This housing stands on the grinder's column and holds the worm drive that lifts the wheelhead. Datum: the column's top face, on the lifting screw's axis.

- Column: bore 110 through a roof 35 thick.
- Nut sleeve: two bearings, outside 90, from 20 below to 20 above the datum; under them a lip seal 82 × 8. The sleeve's top is at 103.
- Worm wheel: 129 outside.
- Worm: 48 outside, axis 80.3 to the right and 62 up, running front to rear. Bearings 52 × 15 lie 50 to 65 from its middle, with a seal 40 × 7 behind.
- Servo: face 163 to the rear, spigot 70, four screws on a 90 circle; coupling 55 outside.

The screw loads the sleeve with 5.5 kN in work; allow 18 kN, the drive's rating, up or down. A separate lid closes the top. The hood leaves 90 forward and 188 upward. Grease lubrication; 60 a year.

Worm and wheel mesh properly only if their bearing seats keep their distance, so all seats are bored in one piece. I make it a grey iron sand casting round a core, parted through the wheel's axis with 1° of draft. Foot, gear room and motor boss then come in one pour.

A spigot of 109.96 × 33 centres it in the column. The sleeve's bearings rest on a lip from 88, inside their chamfers, to 82 diameter: 18 000 N / 801 mm² = 22 MPa. Upward, a ring on four M6 screws holds the bearings, and four M12 screws hold the housing.

The gear room is 136 wide and open above, so the wheel drops in with 3.7 all round. Its top face at 110 clears the sleeve by 7. Both worm seats are one bore of 52 from the front, through which the 48 worm passes.

The rear boss has a bore of 70 for the servo's spigot and the coupling. A 12 mm hole from above lets a key reach the coupling's set screw.

The model, in CadQuery:

```python
"""Gear housing."""

import math
import cadquery as cq

DRAFT, CAST_STOCK = 1, 4  # of the small sand castings


def polar(radius, degrees):
    return radius * math.cos(math.radians(degrees)), radius * math.sin(math.radians(degrees))


def circle_of(diameter, count, start=0):
    return [polar(diameter / 2, start + 360 * k / count) for k in range(count)]


MODULE = 4
WHEEL_TEETH = 30
WORM_PITCH_D = 40
WORM_Z = 62
LEAD_ANGLE = math.asin(MODULE / WORM_PITCH_D)
WORM_LEAD = math.pi * MODULE / math.cos(LEAD_ANGLE)
WHEEL_PITCH_D = WHEEL_TEETH * WORM_LEAD / math.pi
WORM_X = (WHEEL_PITCH_D + WORM_PITCH_D) / 2
GEAR = cq.Plane.XY()
WORM_IN_GEAR = cq.Plane.XZ(origin=(WORM_X, 0, WORM_Z))  # z runs forward
GEAR_FLOOR, GEAR_TOP, GEAR_LID, GEAR_SPIGOT = 20, 110, 12, 110
WORM_SHOULDER, WORM_FACE, DOWN_MOTOR = 50, 70, -163
GEAR_Y, GEAR_LEFT, GEAR_RIGHT, GEAR_FOOT, GEAR_SPIGOT_LENGTH, WHEEL_ROOM = 76, -82, 127, (-125, 165), 33, 136
NUT_BEARING_D, NUT_BEARING_PAIR, SLEEVE_SEAL_D, WORM_BEARING_D, WORM_BEARING, WORM_SEAL_D, WORM_CAP_ROOM, DOWN_PILOT = 90, 40, 82, 52, 15, 40, 80, 70
WORM_END = DOWN_MOTOR + 53
WORM_SEAL = -WORM_FACE - 5
KEY_Y = -(WORM_END + 15)
WORM_BOSS, WORM_BOSS_FILLET = 42, 3
GEAR_SCREWS = [(x, y) for x in (-105, 145) for y in (-50, 50)]  # M12
GEAR_SCREW_CLEARANCE, GEAR_SCREW_HEAD = 13.5, 18
GEAR_LID_SCREWS = [(x, y) for x in (-68, 108) for y in (-58, 58)]
SCREW_D, SCREW_PITCH, SCREW_LENGTH = 6, 1, 20  # all the tapped holes are for M6x20


def bore(frame, d, z0, z1, points=((0, 0),)):
    return cq.Workplane(frame).workplane(offset=z0).pushPoints(points).circle(d / 2).extrude(z1 - z0)


def outline(corners):
    """A sketch through corners (u, v) or (u, v, radius)."""
    points = [c[:2] for c in corners]
    sketch = cq.Sketch().polygon(points + points[:1])
    for u, v, radius in (c for c in corners if len(c) == 3):
        sketch = sketch.reset().vertices(cq.selectors.NearestToPointSelector((u, v, 0))).fillet(radius)
    return sketch.reset()


def turned(corners):
    """Revolves corners (diameter, z) about z."""
    profile = outline([(c[0] / 2, *c[1:]) for c in corners])
    return cq.Workplane("XZ").placeSketch(profile).revolve(360, (0, 0, 0), (0, 1, 0))


def tap_holes(frame, points, seat, way, grip):
    """Tapped 2 pitches past the screw's tip, and drilled 2 pitches further."""
    mouth, tip = seat + way * grip, seat + way * SCREW_LENGTH
    thread = bore(frame, SCREW_D, mouth, tip + way * 2 * SCREW_PITCH, points)
    return thread.union(bore(frame, SCREW_D - SCREW_PITCH, mouth, tip + way * 4 * SCREW_PITCH, points))


def gear_housing_casting():
    """Parted through the wheel's axis; without its core."""
    (left, right), foot, top = GEAR_FOOT, GEAR_FLOOR + 3, GEAR_TOP + CAST_STOCK
    section = outline([(left, -CAST_STOCK, 3), (right, -CAST_STOCK, 3), (right, foot, 4), (GEAR_RIGHT, foot, 5),
                       (GEAR_RIGHT, top, 3), (GEAR_LEFT, top, 3), (GEAR_LEFT, foot, 5), (left, foot, 4)])
    body = cq.Workplane("XZ").placeSketch(section).extrude(GEAR_Y, taper=DRAFT).mirror("XZ", union=True)
    boss = (
        cq.Workplane("ZX", origin=(WORM_X, GEAR_Y, WORM_Z))
        .placeSketch(cq.Sketch().rect(2 * WORM_BOSS, 2 * WORM_BOSS).vertices().fillet(10).reset())
        .extrude(3 - DOWN_MOTOR - GEAR_Y, taper=DRAFT)
    )
    reach = WORM_BOSS + 1
    boss_root = cq.selectors.BoxSelector(
        (WORM_X - reach, GEAR_Y - 1, WORM_Z - reach), (WORM_X + reach, GEAR_Y + 1, WORM_Z + reach), boundingbox=True
    )
    spigot = turned([(0, 0), (GEAR_SPIGOT + 20, 0), (GEAR_SPIGOT + 20, 1 - CAST_STOCK), (GEAR_SPIGOT + 6, -CAST_STOCK - 1, 4),
                     (GEAR_SPIGOT + 6, -GEAR_SPIGOT_LENGTH - 2), (0, -GEAR_SPIGOT_LENGTH - 6)])
    return body.union(boss).edges(boss_root).fillet(WORM_BOSS_FILLET).union(spigot)


housing = (
    gear_housing_casting()
    .intersect(turned([(0, GEAR_TOP), (500, GEAR_TOP), (500, 0), (GEAR_SPIGOT - 0.04, 0),
                       (GEAR_SPIGOT - 0.04, -GEAR_SPIGOT_LENGTH), (0, -GEAR_SPIGOT_LENGTH)]))
    .cut(bore(WORM_IN_GEAR, WORM_BEARING_D, -WORM_SHOULDER - WORM_BEARING, GEAR_Y))  # two bearings 7205
    .cut(bore(WORM_IN_GEAR, WORM_CAP_ROOM, WORM_FACE, GEAR_Y))
    .cut(bore(WORM_IN_GEAR, WORM_SEAL_D, DOWN_MOTOR, 0))
    .cut(bore(WORM_IN_GEAR, DOWN_PILOT, DOWN_MOTOR, WORM_SEAL))  # servo 80 input
    .cut(bore(WORM_IN_GEAR, 2 * DOWN_PILOT, DOWN_MOTOR - CAST_STOCK, DOWN_MOTOR))
    .cut(bore(GEAR, WHEEL_ROOM, GEAR_FLOOR, GEAR_TOP))
    .cut(bore(GEAR, NUT_BEARING_D, GEAR_FLOOR - NUT_BEARING_PAIR, GEAR_FLOOR))  # two bearings 7210
    .cut(bore(GEAR, SLEEVE_SEAL_D, -GEAR_SPIGOT_LENGTH, 0))
    # a key reaches the set screw of the worm's coupling hub through here
    .cut(bore(GEAR, 12, WORM_Z + WORM_BOSS - 12, WORM_Z + WORM_BOSS, [(WORM_X, KEY_Y)]))
    .cut(bore(GEAR, GEAR_SCREW_CLEARANCE, 0, GEAR_FLOOR, GEAR_SCREWS))
    .cut(bore(GEAR, GEAR_SCREW_HEAD + 2, GEAR_FLOOR, GEAR_FLOOR + CAST_STOCK, GEAR_SCREWS))
    .cut(tap_holes(GEAR, circle_of(104, 4, 45), GEAR_FLOOR + 10, -1, 10))  # thrust ring
    .cut(tap_holes(GEAR, GEAR_LID_SCREWS, GEAR_TOP + GEAR_LID, -1, GEAR_LID))
    .cut(tap_holes(WORM_IN_GEAR, circle_of(66, 4, 45), WORM_FACE + 6, -1, 6))  # worm cap
    .cut(tap_holes(WORM_IN_GEAR, circle_of(90, 4, 45), DOWN_MOTOR - 8, 1, 8))  # motor
)

result = housing
```
